Nine cables and an air hose, 22 mm across when bundled, pass up through the turning waist of a robot. They need a fixed, smooth passage that also keeps gear grease away from them.

Take the underside of the fixed waist plate as z = 0. The plate has a 40 H7 bore up to z = 27, with a lead-in below, and three M4 threads on a 51 mm circle in its underside. Grease stands above the plate and must not leak down past your part. Higher up, the rotating gears leave a 42 mm hole. At z = 157 to 164 a lip seal for a 40 mm shaft turns round your part, at up to 219.8°/s and ±160°. The lines lie loose and twist as the waist turns. 400 a year.

This is a tube with a flange and a running surface for a seal, so I turn it from hollow C45 bar. The lip runs at only 0.08 m/s (π × 40 mm × 0.61 turns a second), so I leave the steel unhardened. Turning marks are a fine thread that can carry grease past the lip, so the band from z = 155 to 165 is then plunge-ground to Ra 0.2 to 0.8 µm.

The outside is 39.96 mm all the way up. It fits the plate's bore, carries the seal and clears the turning gears by 1 mm. The tube ends at z = 168, just past the seal, with a taper that opens the lip during assembly. A seal for a 40 mm shaft calls for an end of 37 mm or less; on one of 38 mm, 1 mm more, the lip can catch. So the taper runs from z = 165, where the ground band ends, down to 37 mm at the end.

The bore is 33 mm. That leaves a 3.5 mm wall and plenty of room round a 22 mm bundle. Both mouths flare, so the twisting jackets don't rub on an edge: the lower one by 2 mm in radius, the upper one by 1 mm. At the top 2 mm would reach the taper's 37 mm and leave a knife edge, while 1 mm leaves a 1 mm rim and still sets the edge back from the bore.

A groove at z = 12 to 15, 36.8 mm at its root, holds a 2 mm O-ring squeezed to 1.6 mm in the plate's bore. The flange, 62 × 5 mm, takes the three M4 screws from below.

The part in CadQuery (millimetres):

```python
"""Cable tube."""

import cadquery as cq

CLEAR = {3: 3.4, 4: 4.5, 5: 5.5, 6: 6.6, 8: 9, 10: 11, 12: 13.5, 14: 15.5, 16: 17.5}
PILOT_PLAY = 0.04  # a spigot is this much under its H7 seat
TUBE_D, TUBE_BORE, TUBE_FLANGE, TUBE_FLANGE_T, TUBE_PCD, TUBE_L = 40, 33, 62, 5, 51, 168  # cable tube through the waist

TUBE_GROOVE = (36.8, 12, 3)  # for an O-ring 36 x 2: root, start, width
TUBE_OUTSIDE = [(TUBE_FLANGE / 2 - 0.5, -TUBE_FLANGE_T), (TUBE_FLANGE / 2, 0.5 - TUBE_FLANGE_T), (TUBE_FLANGE / 2, 0), ((TUBE_D - PILOT_PLAY) / 2, 0),
                ((TUBE_D - PILOT_PLAY) / 2, TUBE_L - 3), (TUBE_D / 2 - 1.5, TUBE_L)]  # the end tapers to 37, to open the seal's lip
TUBE_INSIDE = [(TUBE_BORE / 2 + 1, TUBE_L), (TUBE_BORE / 2, TUBE_L - 4), (TUBE_BORE / 2, 4 - TUBE_FLANGE_T), (TUBE_BORE / 2 + 2, -TUBE_FLANGE_T)]

root, start, width = TUBE_GROOVE
groove = cq.Workplane("XY", origin=(0, 0, start)).circle(TUBE_D / 2 + 1).circle(root / 2).extrude(width)
screws = (
    cq.Workplane("XY", origin=(0, 0, -TUBE_FLANGE_T))
    .polarArray(TUBE_PCD / 2, 90, 360, 3)
    .circle(CLEAR[4] / 2)
    .extrude(TUBE_FLANGE_T)
)

tube = (
    cq.Workplane("XZ")
    .polyline(TUBE_OUTSIDE + TUBE_INSIDE)
    .close()
    .revolve(360, (0, 0, 0), (0, 1, 0))
    .cut(groove)
    .cut(screws)
)

result = tube
```
